A robot's forearm tube is too thin for threads, yet its wrist joint must come off for repair. Design the piece between them. The wrist's port face is z = 0, the tube lies toward plus.

- Tube: Ø77 outside, bore Ø72.6 to z = 25.5, widened to Ø74.7 over the first 2 mm. At z = 12.5 it has a shallow groove inside and two 3 mm pin holes, at 0° and 180°.
- Port: bore Ø66, 10 deep, face out to Ø75.6. Eight M3 countersinks lie at z = -5, every 45° from 22.5°. A 3 mm pin at z = -5 and 0° stands 3.5 into the bore.

Cables need a Ø40 way through. The joint sees 60 N m of bending and 54 N m of twist. Yearly number: 500.

One end stays in the tube for good, the other must open, so the ends differ. Toward the tube I turn a Ø72.5 sleeve with a 3 mm wall, which leaves 0.05 mm all round for epoxy. Bending loads that bond with only 60,000 / (π × 36.25² × 23) = 0.6 MPa. Two cross holes take the pins as a second lock.

A Ø74.6 collar, 2 mm thick, fills the tube's widened mouth and gives the port a square stop. Beyond it the spigot is Ø65.9 with a 7 mm wall, enough thread for eight M3 screws, which see up to 2 × 60 / (8 × 0.033) = 455 N from bending and 205 N from twist. Their threads lie 4.9 mm from the stop, not 5, so the countersunk heads pull the faces together. The slot for the port's pin is open, so the pin can stay in place. I turn it from thick 6061 tube, bored to Ø52.

The model, in CadQuery:

```python
"""Forearm spigot."""

import cadquery as cq

LEAD = 0.5  # lead-in chamfer
BOND = 0.05  # glue line
PLAY = 0.05  # off the radius of a link's spigot, which its face sets square, and of a flange that its bore does not centre
DRAW = 0.1  # a spigot's threads lie so much nearer its shoulder than the countersinks, so that the screws draw the faces together
PIN, PIN_HOLE, PIN_SLOT = 3, 3.02, 3.05  # clocking pin of every connection: retained in one part, sliding in the other


class SMALL:
    """J4 to J6: compact size 17 strain-wave gear, 52 mm motor."""

    # Connections
    spigot_r, spigot, spigot_bore_r = 33, 9.5, 26
    screws, screw, screw_line = 8, 3, -5


LAP, LAP_R = 25, 36.3  # the forearm's bonded ends
LAP_STOP_R = 37.3
LAP_STOP = 2


def spigot_holes(s):
    across = (
        cq.Workplane("YZ", origin=(0, 0, s.screw_line + DRAW))
        .circle(s.screw / 2)
        .extrude(s.spigot_r + 1, both=True)
    )
    return [across.rotate((0, 0, 0), (0, 0, 1), (k + 0.5) * 360 / s.screws) for k in range(s.screws // 2)]


def slot_depth(s):
    return s.spigot + s.screw_line + PIN / 2 + 0.3


def clocking_slot(s):
    """Open at the spigot's end, so that the connection comes apart with its pin in place."""
    return (
        cq.Workplane("XY", origin=((s.spigot_r + s.spigot_bore_r) / 2, 0, -s.spigot))
        .rect(s.spigot_r - s.spigot_bore_r + 2, PIN_SLOT)
        .extrude(slot_depth(s))
    )


def lap_holes(r):
    """Two pins lock each bonded end, and set J4 parallel to J3."""
    return cq.Workplane("YZ", origin=(0, 0, LAP / 2)).circle(PIN_HOLE / 2).extrude(r + 1, both=True)


def make_forearm_spigot():
    """Bonded and pinned in the forearm's far end; it enters the port of J4, which bears on its stop."""
    s, lap = SMALL, LAP_R - BOND
    r = s.spigot_r - PLAY
    spigot = (
        cq.Workplane("XZ")
        .polyline([
            (s.spigot_bore_r, -s.spigot),
            (r - LEAD, -s.spigot),
            (r, -s.spigot + LEAD),
            (r, 0),
            (LAP_STOP_R, 0),
            (LAP_STOP_R, LAP_STOP),
            (lap, LAP_STOP),
            (lap, LAP - LEAD),
            (lap - LEAD, LAP),
            (lap - 3, LAP),
            (lap - 3, 4),
            (s.spigot_bore_r, 1),
        ])
        .close()
        .revolve(360, (0, 0, 0), (0, 1, 0))
        .cut(clocking_slot(s))
    )
    for holes in [*spigot_holes(s), lap_holes(LAP_R)]:
        spigot = spigot.cut(holes)
    return spigot


result = make_forearm_spigot()
```
